Design the support that holds a servo motor's encoder board over its spinning code disc, and keeps dust off the disc. Heights are from the rear bracket's face, positions from the shaft axis.

- The bracket has a round pilot, 40 mm across and 1.5 high, and three M2.5 threads on a 48 mm circle at 30, 150 and 270°.
- The disc is 36 mm across and its upper face is at 6.0 mm.
- The board is 54 mm round and 1.6 thick, with holes for the same three screws and a 7 mm hole in the middle, over the head of the disc's screw. Two 1.5 mm holes at 21.1 mm either side of the axis, at 0 and 180°, fix its angle.
- The sensor under the board is 0.9 mm high and must read across a 1.6 mm gap.
- Gasket pads begin 27.9 mm from the axis, on the diagonals.
- Up to 95 °C. The board has live tracks underneath.
- 100,000 a year.

The reading gap sets the height: 6.0 + 1.6 + 0.9 = 8.5 mm from bracket to board. One moulding provides that height, centres the board and closes off the disc's edge, and PBT with glass fibre insulates the tracks and stays stiff at 95 °C.

It is a ring with a 2 mm wall. Its bore, 40.15 mm at the foot, drops over the bracket's pilot and leaves about 2 mm round the disc. With the board on top, the ring closes off the disc all round its edge. The 7 mm hole in the middle of the board stays open to dust, so it needs a 10 mm round of adhesive film on the board's upper side.

Three 6 mm pillars grow out of the ring at the screw places. Each screw runs through board and pillar into the bracket, so one set of screws holds both parts and the clamping force goes straight down the pillar.

Two pegs, 1.3 mm across and as high as the board is thick, stand on the ring's rim and fix the angle. Walls and holes have 0.6° of draft and the part opens in a plain two-half mould.

CAD program (FreeCAD, mm):

```python
"""Encoder base. A dust ring round the disc with three pillars for the board; z = 0 lies on the rear bracket.
REAR_END, DISC_Z and ENCODER_BOARD_Z are counted from the motor's mounting face, 78.5 mm below that."""

import math
import FreeCAD as App
import Part
from FreeCAD import Vector

EDGE_BREAK = 0.3
REAR_END = 78.5
REAR_PILOT_D = 40
MOULD_DRAFT = 0.6
BOARD_T = 1.6
DISC_T = 1
DISC_Z = 83.5
SENSOR_H = 0.9
SENSOR_GAP = 1.6
BASE_WALL, BASE_PLAY, BASE_PCD, BASE_BOSS_D, BASE_HOLE = 2, 0.15, 48, 6, 2.7
BASE_PEG_D = 1.3
BASE_PEG_R = 21.1
ENCODER_BOARD_Z = DISC_Z + DISC_T + SENSOR_GAP + SENSOR_H
Z_AXIS = Vector(0, 0, 1)


def polar(radius, degrees):
    return radius * math.cos(math.radians(degrees)), radius * math.sin(math.radians(degrees))


def lean(depth, degrees):
    return depth * math.tan(math.radians(degrees))


def row(count, pitch):
    return [(k - (count - 1) / 2) * pitch for k in range(count)]


BASE_SCREWS = [polar(BASE_PCD / 2, 30 + 120 * k) for k in range(3)]
BASE_PEGS = [(x, 0) for x in row(2, 2 * BASE_PEG_R)]


def half_section(*points):
    """A face through (radius, z) points, to be revolved about z."""
    # on the -y side, so that the ring's seam falls inside a pillar
    corners = [Vector(0, -r, z) for r, z in points]
    return Part.Face(Part.makePolygon(corners + corners[:1]))


def facing_rear(points, z):
    return [Vector(x, y, z) for x, y in points]


height, bore = ENCODER_BOARD_Z - REAR_END, (REAR_PILOT_D + BASE_PLAY) / 2
slope = lean(height, MOULD_DRAFT)

ring = half_section(
    (bore + EDGE_BREAK, 0),
    (bore + BASE_WALL, 0),
    (bore + BASE_WALL - slope, height),
    (bore - slope, height),
    (bore, EDGE_BREAK),
).revolve(Vector(0, 0, 0), Z_AXIS, 360)

bosses, holes = [], []
for x, y in BASE_SCREWS:
    foot = Vector(x, y, 0)
    boss = Part.makeCone(BASE_BOSS_D / 2, BASE_BOSS_D / 2 - slope, height, foot)
    # turn the pillar's seam into the ring wall
    boss.rotate(foot, Z_AXIS, math.degrees(math.atan2(-y, -x)))
    bosses.append(boss)
    holes.append(Part.makeCone(BASE_HOLE / 2 + slope, BASE_HOLE / 2, height, foot))
base = ring.multiFuse(bosses).removeSplitter().cut(holes)

pegs = [Part.makeCylinder(BASE_PEG_D / 2, BOARD_T, p) for p in facing_rear(BASE_PEGS, height)]
base = base.multiFuse(pegs).removeSplitter()

peg_rims = [e for e in base.Edges if abs(e.CenterOfMass.z - (height + BOARD_T)) < 1e-4]
base = base.makeChamfer(EDGE_BREAK, peg_rims)

result = base
Part.show(result)
```
